- Fixed, overhung axle on which a tape supply reel turns.
- It mounts on an aluminium arm 10 mm thick that has an M10 thread right through. Nothing may stand out behind the arm.
- The reel has a 13 mm bore, is up to 80 mm wide and weighs up to 2.5 kg. Its rear face runs 16 mm in front of the arm.
- From the arm outward it also carries a brake disc 10 mm long and a 2 mm felt behind the reel. In front of the reel come a 6 mm disc, a spring 30 mm long and a clamping collar 14 mm long.
- The collar is locked by a screw on the axle's surface and slid by hand at each reel change.
- Dry indoor air; 200 a year.

Reels and collar slide along this axle every day, and a screw point bears on it. I turn it from stainless 420 bar bought hardened and tempered, about 270 HB, which resists marking and rust. Annealed bar, about 200 HB, would mark too easily.

The arbor is 12.8 mm, 0.2 mm under the reel's bore. It ends 183.8 mm from the arm. The widest stack takes 142 mm beyond the shoulder, so about 38 mm is left for sliding the collar back.

An M10 stub 9.5 mm long stays inside the arm. A shoulder 24 mm across and 4 mm thick seats on the arm's face and keeps the axle square; two flats, 21 mm apart, take a spanner. An undercut of 7.7 mm lets the shoulder seat fully. It is the weakest section: 24.5 N × 56 mm = 1.4 N m gives 31 MPa, which is low for this steel.

The part in CadQuery (millimetres):

```python
"""Supply axle."""

import cadquery as cq

RELIEF = {4: (2.9, 1.5), 5: (3.7, 2), 10: (7.7, 2.5), 12: (9.4, 4)}  # DIN 76 thread undercuts: diameter, width
TAPE_W = 24
TRACK_PLAY = 0.4
GUIDE_WALL_Y = -105  # the fixed wall, on the side of the sprocket holes
TAPE_Y = GUIDE_WALL_Y - (TAPE_W + TRACK_PLAY) / 2
ARBOR_D, ARBOR_END_Y = 12.8, -266  # for the 13 mm bore of EIA-481 reels
STUB_L = 9.5
SUPPLY_REEL_W = 38
AXLE_D = 24
FELT_T = 2
BRAKE_L = 10
AXLE_COLLAR = 4
LINK_Y = TAPE_Y + SUPPLY_REEL_W / 2 + FELT_T + BRAKE_L + AXLE_COLLAR  # the arm's front face, where the shoulder seats

shoulder = AXLE_COLLAR
length = LINK_Y - ARBOR_END_Y
stub_d = 10
edge = 1
relief_d, relief_w = RELIEF[stub_d]

# half section (r, z), with both ends chamfered and the undercut behind the thread
axle = (
    cq.Workplane("XZ")
    .polyline([
        (0, -STUB_L),
        (stub_d / 2 - edge, -STUB_L),
        (stub_d / 2, -STUB_L + edge),
        (stub_d / 2, -relief_w),
        (relief_d / 2, -relief_w),
        (relief_d / 2, 0),
        (AXLE_D / 2, 0),
        (AXLE_D / 2, shoulder),
        (ARBOR_D / 2, shoulder),
        (ARBOR_D / 2, length - edge),
        (ARBOR_D / 2 - edge, length),
        (0, length),
    ])
    .close()
    .revolve(360, (0, 0), (0, 1))
)

# spanner flats, 10.5 from the axis
flats = (
    cq.Workplane("XY")
    .pushPoints([(10.5 + 5, 0), (-10.5 - 5, 0)])
    .rect(10, 30)
    .extrude(AXLE_COLLAR)
)

result = axle.cut(flats)
```
